This housing of an 80 mm guided air cylinder holds 10 bar (15 at proof) round a rubber-sealed piston, between two covers whose inner faces are 82.5 mm apart, in 82 mm seats with standard circlips taking up to 15.4 kN. Taking x and y from the bore axis and z from the plate-end face, it carries two 30 mm guide rods at x ±78 in 30 mm long bushes (36 mm outside in front, 34 mm inside, up to 0.5 kN each) behind 40 mm felt wipers, and is mounted by M12 at the rear on 180 x 54, by M10 through or M12 from the back at x ±50, z 28 and 80, or by M12 T-slot bolts 140 apart, with 6 mm dowels 100 apart. Air enters by 3/8 NPT at the front or one end, switches need 6.2 mm grooves with 5.2 mm necks, and 3,000 are made a year.

Switch grooves and T-slots run the full length, so the section is extruded in 6063-T6, and end faces, bores, ports and holes are machined. The length is the 82.5 mm between covers plus 12 mm at each end for cover, circlip and lip: 106.5 mm.

The bore is honed to 80.06 and hard anodised against wear. Round the plate-end air passage it is undercut to 82, so the piston seal enters without touching that edge. Cones at 30 degrees lead in the seals.

Each guide bore steps from a 36 seat through a 34.2 way to a 34 seat; the inner bush passes freely and both stop on shoulders. The M10 holes leave 4.7 mm to bore and guide seat.

Front flats beside the bore wall lie 28 mm from the axis. The walls behind the circlip grooves, 2.25 mm at the back and 1.4 mm under the switch grooves, need an endurance test at the stop load.

The part in FreeCAD (millimetres):

```python
"""Body."""

import math
import FreeCAD as App
import Part
from FreeCAD import Vector

BORE = 80
BODY_W, BODY_L = 202, 106.5
GUIDE_PITCH = 156
CHAMFER = 0.5  # mouths of bores
DRILL_POINT = 140
BLOCK_Y = 38  # end blocks, front and back
FLAT_Y = 28  # recessed flats of the front
BACK_Y = 45.5  # mounting face
FRONT_R, BACK_R = 46, 45  # curved walls round the bore
PORT_BLOCK_X = 61
LEFT_BLOCK_X, PAD_X = 85, 87
SLOPE = 30  # shoulders and sensor grooves, from Y
CORNER_R, BLEND_R = 1.5, 0.5
SENSOR_FLOOR, SENSOR_OFFSET = 43.8, 8.6  # groove for a reed switch: from the bore's axis, along and across its slope
SENSOR_W, SENSOR_H, SENSOR_NECK = 6.2, 5, 5.2
RIB_T, RIB_LIP, RIB_R = 1.6, 1.6, 0.4
SLOT_PITCH = 140  # T-slots for M12 hexagon bolts
SLOT_NECK, SLOT_NECK_H, SLOT_W, SLOT_H, SLOT_DEPTH = 13.3, 8, 20.3, 12, 22.5
SIDE_GROOVE_Y, SIDE_GROOVE_W, SIDE_GROOVE_FLOOR, SIDE_GROOVE_H = 8, 12, 7, 4  # along the port side
HONED_D = BORE + 0.06  # anodising closes it by 0.025, to the middle of H9
MOUTH_D = 82  # seats of the two covers
MOUTH_L = 12  # end face to the inner face of a cover
LEAD_ANGLE = 30  # cones that a seal passes, from the axis
GASKET_LEAD = 0.75  # cone behind each ring groove, which opens wider than the free gasket
STOP_D, STOP_L = 81, 13  # ridge at the plate end, whose cone stops the cover there
UNDERCUT_D, UNDERCUT_L = 82, 21.5  # behind the ridge: the free piston seal clears the air passage here, and a cone leads it into the bore
RING_LIP = 3.5  # end face to retaining ring
RING_T, RING_GROOVE_D, RING_GROOVE_W = 2.5, 85.5, 2.65  # groove to DIN 472, size 82
GUIDE_MOUTH_D, GUIDE_MOUTH_EDGE = 33, 0.3
BUSH_D, FRONT_BUSH_D, BUSH_L = 34, 36, 30  # ISO 4379 bushes in stepped H7 seats, each against its own shoulder
BUSH_WAY_D = 34.2  # between the two seats: the inner bush passes freely, and the room holds grease
BUSH_SEAT_L = 90  # ends short of the rod's tail at full stroke
LEDGE_D, LEDGE_L = 31, 3  # stops the inner bush
WIPER_D, WIPER_L = 40, 8.5  # recess for felt and holder
CLIP_SEAT = 4
CLIP_GROOVE_D = 42.5
CLIP_GROOVE_W = 1.85
VENT_R, VENT_DEPTH = 4, 1.2  # lets the guide bores breathe when the rear face is mounted
M12 = 12
M12_DRILL = 10.2
M12_SINK = 12.6
REAR_HOLES = (180, 54)
REAR_THREAD, REAR_DRILL = 25, 29  # depths
MOUNT_PITCH, MOUNT_ROWS = 100, (28, 80)  # through holes for M10 bolts, from the plate end
MOUNT_D, MOUNT_CBORE_D, MOUNT_CBORE_L = 10.6, 17.5, 8
MOUNT_THREAD = 24  # M12 from the back
DOWEL_D, DOWEL_SLOT, DOWEL_PITCH = 6, 7, 100  # H7 hole and slot for ISO 2338 pins
DOWEL_L, DOWEL_SINK = 10, 6.6
PIPE_TAPER = 16  # ports and plugs taper 1 in 16 on the diameter; a port's gauge plane lies in its face
NPT_D = 17.055
NPT_DRILL = 37 / 64 * 25.4
NPT_SINK = 17.6
PORT_THREAD, PORT_DRILL = 13.8, 16  # full thread to 11.7, a turn past a wrench-tight fitting; the flat floor keeps off the guide bore
PORT_X, PORT_Z = 74, (19, BODY_L - 15.5)  # retract port and extend port, from the plate end
SIDE_PORT_Y, SIDE_PORT_Z = -25.5, (14.5, 64.5)  # plugged second pair
PASSAGE_D = 7
PASSAGE_X, PASSAGE_Z = 76.5, (17, 90.5)  # where the slanted drillings cross the port mouths
PASSAGE_ANGLE, PASSAGE_L = 50, 66  # from -X toward +Y, between port block and guide bore
R18_D = 9.728
R18_DRILL = 8.4
R18_SINK = 10.5
R18_THREAD, LINK_L = 10.8, 46  # depths
COVER_PLAY, COVER_CONE = 0.1, 0.4  # the cone on the rim leads it in and stops it in the body
GUIDES = [(-GUIDE_PITCH / 2, 0), (GUIDE_PITCH / 2, 0)]

ORIGIN = Vector(0, 0, 0)
X, Y, Z = Vector(1, 0, 0), Vector(0, 1, 0), Vector(0, 0, 1)


def tan(degrees):
    return math.tan(math.radians(degrees))


def lead(width):
    """The length of a lead-in that narrows by this width a side."""
    return width / tan(LEAD_ANGLE)


def revolved(*points):
    """A closed outline of (radius, z) points, revolved about Z."""
    outline = [Vector(r, 0, z) for r, z in points]
    return Part.Face(Part.makePolygon(outline + outline[:1])).revolve(ORIGIN, Z, 360)


def placed(shape, rotation, *places):
    """Copies of a shape, turned and then moved to each place."""
    return [shape.transformed(App.Placement(place, rotation).toMatrix()) for place in places]


def drilled(d, depth):
    """The room of a drilled hole with its point, down from z = 0."""
    return revolved((0, 0), (d / 2, 0), (d / 2, -depth), (0, -depth - d / 2 / tan(DRILL_POINT / 2)))


def stepped(d, depth, sink, drill=None, drill_depth=None):
    """The room of a countersunk thread or reamed hole, down from z = 0, with the drilling that runs on under it."""
    hole = revolved((0, 0), (sink / 2, 0), (d / 2, (d - sink) / 2), (d / 2, -depth), (0, -depth))
    if drill:
        hole = hole.fuse(drilled(drill, drill_depth)).removeSplitter()
    return hole


def pipe_port(d, depth, sink):
    """The room of a countersunk taper thread, down from its gauge plane at z = 0."""
    mouth = (sink - d) / 2
    return revolved((0, 0), (sink / 2, 0), ((d - mouth / PIPE_TAPER) / 2, -mouth), ((d - depth / PIPE_TAPER) / 2, -depth), (0, -depth))


def dowel_places():
    """A reamed hole at +X and a slot at -X, down from z = 0."""
    r = DOWEL_D / 2
    left = -DOWEL_PITCH / 2 - (DOWEL_SLOT - DOWEL_D) / 2
    right = -DOWEL_PITCH / 2 + (DOWEL_SLOT - DOWEL_D) / 2
    outline = Part.Wire([
        Part.LineSegment(Vector(left, -r, 0), Vector(right, -r, 0)).toShape(),
        Part.Arc(Vector(right, -r, 0), Vector(right + r, 0, 0), Vector(right, r, 0)).toShape(),
        Part.LineSegment(Vector(right, r, 0), Vector(left, r, 0)).toShape(),
        Part.Arc(Vector(left, r, 0), Vector(left - r, 0, 0), Vector(left, -r, 0)).toShape(),
    ])
    slot = Part.Face(outline).extrude(Vector(0, 0, -DOWEL_L))
    hole = stepped(DOWEL_D, DOWEL_L, DOWEL_SINK, DOWEL_D - 0.2, DOWEL_L + 0.5)
    hole.translate(Vector(DOWEL_PITCH / 2, 0, 0))
    return Part.makeCompound([slot, hole])


def bar(width, height, x, y):
    """A bar as long as the body, centred on x, with its low side at y."""
    return Part.makeBox(width, height, BODY_L, Vector(x - width / 2, y, 0))


def sensor_rail(side, turn):
    """Two ribs with lips on the front wall at +X or -X, turned about the bore: their outline, and the groove between them."""
    x, top = side * SENSOR_OFFSET, -SENSOR_FLOOR - SENSOR_H
    rail = bar(SENSOR_W + 2 * RIB_T, SENSOR_H + 2, x, top)
    groove = bar(SENSOR_W, SENSOR_H - RIB_LIP, x, top + RIB_LIP)
    groove = groove.fuse(bar(SENSOR_NECK, SENSOR_H + 1, x, top - 1)).removeSplitter()
    rail.rotate(ORIGIN, Z, side * SLOPE + turn)
    groove.rotate(ORIGIN, Z, side * SLOPE + turn)
    return rail, groove


def corner_edges(shape):
    """The lengthwise edges of the extrusion, each with its place in the section."""
    return [(e, Vector(e.CenterOfMass.x, e.CenterOfMass.y, 0)) for e in shape.Edges
            if abs(e.CenterOfMass.z - BODY_L / 2) < 1e-3]


def among(place, places):
    return any(place.distanceToPoint(p) < 1e-3 for p in places)


def extrusion():
    """The extrusion, with its rounded corners."""
    end = BODY_W / 2
    pad_foot = PAD_X + (BACK_Y - BLOCK_Y) * tan(SLOPE)
    flank = (SENSOR_OFFSET + SENSOR_W / 2 + RIB_T) / math.cos(math.radians(SLOPE))  # a pad's inner slope runs on from the outer rib
    back = [(end, BLOCK_Y), (pad_foot, BLOCK_Y), (PAD_X, BACK_Y), (flank + BACK_Y * tan(SLOPE), BACK_Y), (flank, 0)]
    side = [(end, SIDE_GROOVE_Y), (end - SIDE_GROOVE_H, SIDE_GROOVE_Y + SIDE_GROOVE_W - SIDE_GROOVE_FLOOR),
            (end - SIDE_GROOVE_H, SIDE_GROOVE_Y + SIDE_GROOVE_W), (end, SIDE_GROOVE_Y + SIDE_GROOVE_W)]
    front = [(-end, -BLOCK_Y), (-LEFT_BLOCK_X, -BLOCK_Y), (-LEFT_BLOCK_X + (BLOCK_Y - FLAT_Y) * tan(SLOPE), -FLAT_Y),
             (PORT_BLOCK_X, -FLAT_Y), (PORT_BLOCK_X, -BLOCK_Y), (end, -BLOCK_Y)]
    outline = [Vector(x, y, 0) for x, y in front + side + back + [(-x, y) for x, y in reversed(back)]]
    block = Part.Face(Part.makePolygon(outline + outline[:1])).extrude(Vector(0, 0, BODY_L))

    walls = []
    for radius, start in ((BACK_R, 0), (FRONT_R, 180)):
        wall = Part.makeCylinder(radius, BODY_L, ORIGIN, Z, 180)
        wall.rotate(ORIGIN, Z, start)
        walls.append(wall)
    rails, grooves = zip(*[sensor_rail(side, turn) for side in (1, -1) for turn in (0, 180)])
    slots = []
    for x in (-SLOT_PITCH / 2, SLOT_PITCH / 2):
        slots.append(bar(SLOT_NECK, SLOT_DEPTH, x, BACK_Y - SLOT_DEPTH))
        slots.append(bar(SLOT_W, SLOT_H, x, BACK_Y - SLOT_NECK_H - SLOT_H))
    block = block.multiFuse(walls + list(rails)).removeSplitter()
    block = block.cut(list(grooves)).cut(slots).removeSplitter()

    corners = [Vector(x, y, 0) for x in (-end, end) for y in (-BLOCK_Y, BLOCK_Y)]
    sharp = [place for _, place in corner_edges(block)]
    tips = [v for v in sharp if abs(abs(v.x) * math.sin(math.radians(SLOPE)) + abs(v.y) * math.cos(math.radians(SLOPE)) - SENSOR_FLOOR - SENSOR_H) < 1e-3]
    blends = [v for v in sharp if v.Length > FRONT_R + SENSOR_H and not among(v, corners)]
    for places, radius in ((corners, CORNER_R), (blends, BLEND_R), (tips, RIB_R)):
        block = block.makeFillet(radius, [e for e, place in corner_edges(block) if among(place, places)])
    return block


def seat_cone(d):
    """The depth from an end face at which the cone behind a cover's seat has narrowed to d."""
    return MOUTH_L + lead((MOUTH_D - COVER_PLAY - d) / 2 - COVER_CONE)


def cylinder_bore():
    """The room of the bore, with a ring groove and a cover's seat at each end."""
    seat, groove = MOUTH_D / 2, RING_LIP + RING_T
    mouth = [(0, 0), (seat + CHAMFER, 0), (seat, lead(CHAMFER)), (seat, groove - RING_GROOVE_W), (RING_GROOVE_D / 2, groove - RING_GROOVE_W), (RING_GROOVE_D / 2, groove),
             (seat + GASKET_LEAD, groove), (seat, groove + lead(GASKET_LEAD)), (seat, seat_cone(MOUTH_D))]
    plate_end = [*mouth, (STOP_D / 2, seat_cone(STOP_D)), (STOP_D / 2, STOP_L), (UNDERCUT_D / 2, STOP_L), (UNDERCUT_D / 2, UNDERCUT_L),
                 (HONED_D / 2, UNDERCUT_L + lead((UNDERCUT_D - HONED_D) / 2))]
    rear_end = [*mouth, (HONED_D / 2, seat_cone(HONED_D))]
    return revolved(*plate_end, *[(r, BODY_L - z) for r, z in reversed(rear_end)])


def guide_bore():
    """The room of a guide bore; it narrows in steps from the plate end."""
    wiper, front, inner, ledge = WIPER_D / 2, WIPER_L + BUSH_L, BUSH_SEAT_L - BUSH_L, BUSH_SEAT_L + LEDGE_L
    return revolved(
        (0, 0), (wiper + CHAMFER, 0), (wiper, CHAMFER), (wiper, CLIP_SEAT - CLIP_GROOVE_W), (CLIP_GROOVE_D / 2, CLIP_SEAT - CLIP_GROOVE_W),
        (CLIP_GROOVE_D / 2, CLIP_SEAT), (wiper, CLIP_SEAT), (wiper, WIPER_L),
        (FRONT_BUSH_D / 2 + CHAMFER, WIPER_L), (FRONT_BUSH_D / 2, WIPER_L + CHAMFER), (FRONT_BUSH_D / 2, front),
        (BUSH_WAY_D / 2, front), (BUSH_WAY_D / 2, inner - CHAMFER), (BUSH_D / 2, inner), (BUSH_D / 2, BUSH_SEAT_L),
        (LEDGE_D / 2, BUSH_SEAT_L), (LEDGE_D / 2, ledge), (GUIDE_MOUTH_D / 2, ledge), (GUIDE_MOUTH_D / 2, BODY_L - GUIDE_MOUTH_EDGE),
        (GUIDE_MOUTH_D / 2 + GUIDE_MOUTH_EDGE, BODY_L), (0, BODY_L))


# rotations that turn +Z out of each face
rear = App.Rotation()
front = App.Rotation(X, 90)
back = App.Rotation(X, -90)
port_side = App.Rotation(Y, Z, X)
angle = math.radians(PASSAGE_ANGLE)
slanted = App.Rotation(Z, Vector(-math.sin(angle), -math.cos(angle), 0), Vector(math.cos(angle), -math.sin(angle), 0))

port = pipe_port(NPT_D, PORT_THREAD, NPT_SINK)
port = port.fuse(Part.makeCylinder(NPT_DRILL / 2, PORT_DRILL, Vector(0, 0, -PORT_DRILL))).removeSplitter()

body = extrusion()
# cylinder bore and guide bores
body = body.cut(cylinder_bore())
for (x, y), turn in zip(GUIDES, (180, 0)):  # the seam of each bore faces outward, where the vent opens its mouth
    body = body.cut(placed(guide_bore(), App.Rotation(Z, turn), Vector(x, y, 0)))
# rear face
rear_places = [Vector(x * REAR_HOLES[0] / 2, y * REAR_HOLES[1] / 2, BODY_L) for x in (-1, 1) for y in (-1, 1)]
body = body.cut(placed(stepped(M12, REAR_THREAD, M12_SINK, M12_DRILL, REAR_DRILL), rear, *rear_places))
body = body.cut(placed(dowel_places(), rear, Vector(0, 0, BODY_L)))
for side in (-1, 1):
    vent_place = Vector(side * GUIDE_PITCH / 2, 0, BODY_L + VENT_R - VENT_DEPTH)
    body = body.cut(Part.makeCylinder(VENT_R, BODY_W - GUIDE_PITCH, vent_place, Vector(side, 0, 0)))
# through holes, counterbored in front and tapped from the back
mounts = [(x, z) for x in (-MOUNT_PITCH / 2, MOUNT_PITCH / 2) for z in MOUNT_ROWS]
for x, z in mounts:
    body = body.cut(Part.makeCylinder(MOUNT_D / 2, FLAT_Y + BACK_Y, Vector(x, -FLAT_Y, z), Y))
    body = body.cut(Part.makeCylinder(MOUNT_CBORE_D / 2, MOUNT_CBORE_L, Vector(x, -FLAT_Y, z), Y))
body = body.cut(placed(stepped(M12, MOUNT_THREAD, M12_SINK), back, *[Vector(x, BACK_Y, z) for x, z in mounts]))
body = body.cut(placed(dowel_places(), back, Vector(0, BACK_Y, sum(MOUNT_ROWS) / 2)))
body = body.removeSplitter()
# ports, and the drillings that join them to each other and to the bore
body = body.cut(placed(port, front, *[Vector(PORT_X, -BLOCK_Y, z) for z in PORT_Z]))
side_places = [Vector(BODY_W / 2, SIDE_PORT_Y, z) for z in SIDE_PORT_Z]
body = body.cut(placed(port, port_side, *side_places))
body = body.cut(placed(drilled(PASSAGE_D, BODY_W / 2 - PORT_X), port_side, *side_places)).removeSplitter()
link_place = Vector(PORT_X, SIDE_PORT_Y, BODY_L)
body = body.cut(placed(drilled(R18_DRILL, LINK_L), rear, link_place))
body = body.cut(placed(pipe_port(R18_D, R18_THREAD, R18_SINK), rear, link_place))
body = body.cut(placed(drilled(PASSAGE_D, PASSAGE_L), slanted, *[Vector(PASSAGE_X, -BLOCK_Y, z) for z in PASSAGE_Z]))

result = body.removeSplitter()
Part.show(result)
```
